Behind a small lid on a robot's base sit the cells that keep its position memory alive. The joint round the lid must keep out dust and splashes, and is opened whenever a cell is changed.

- Lid: flat steel, 118 x 112, corners of 5 mm radius.
- Frame: flat coated steel with a 96 x 88 window, corners of 3 mm radius, centred under the lid.
- Four shoulder screws at the corners of a 106 x 98 rectangle, centred; shoulder diameter 5.
- The shoulders stop the lid 1 mm above the frame, however hard they are tightened.
- The screws are small, so the seal must close under light pressure.
- 500 a year, plus spares.

The gap is fixed at 1 mm, and small screws can't press a hard seal evenly between corners 106 mm apart. Closed-cell foam closes under little force and takes up no water. I make it 1.5 mm thick, so the lid squeezes it by a third.

It covers the whole land between window and lid edge, 11 mm wide at the sides and 12 at top and bottom. One flat piece is easier to lay in place than a cord, and has no joint that could leak. The four holes are 5 mm, the same as the screws' shoulders, so the foam closes round them and the screws locate it. A steel-rule die cuts outline, window and holes in one stroke, and costs little for this number.

CAD program (FreeCAD, mm):

```python
"""Lid gasket."""

import FreeCAD as App
import Part
from FreeCAD import Vector


def corners(width, height, u=0, v=0):
    return [(u + i * width / 2, v + j * height / 2) for i, j in ((1, 1), (-1, 1), (-1, -1), (1, -1))]


def rounded_plate(width, height, thickness, radius):
    plate = Part.makeBox(width, height, thickness, Vector(-width / 2, -height / 2, 0))
    upright = [e for e in plate.Edges if abs(e.CenterOfMass.z - thickness / 2) < 1e-6]
    return plate.makeFillet(radius, upright)


FOAM = 1.5
COVER_SCREW_SHOULDER = 5
LID = (118, 112, 2)
LID_WINDOW = (96, 88)
LID_BOLTS = corners(106, 98)

gasket = rounded_plate(*LID[:2], FOAM, 5)
gasket = gasket.cut(rounded_plate(*LID_WINDOW, FOAM, 3))
for x, y in LID_BOLTS:
    gasket = gasket.cut(Part.makeCylinder(COVER_SCREW_SHOULDER / 2, FOAM, Vector(x, y, 0)))

result = gasket
Part.show(result)
```
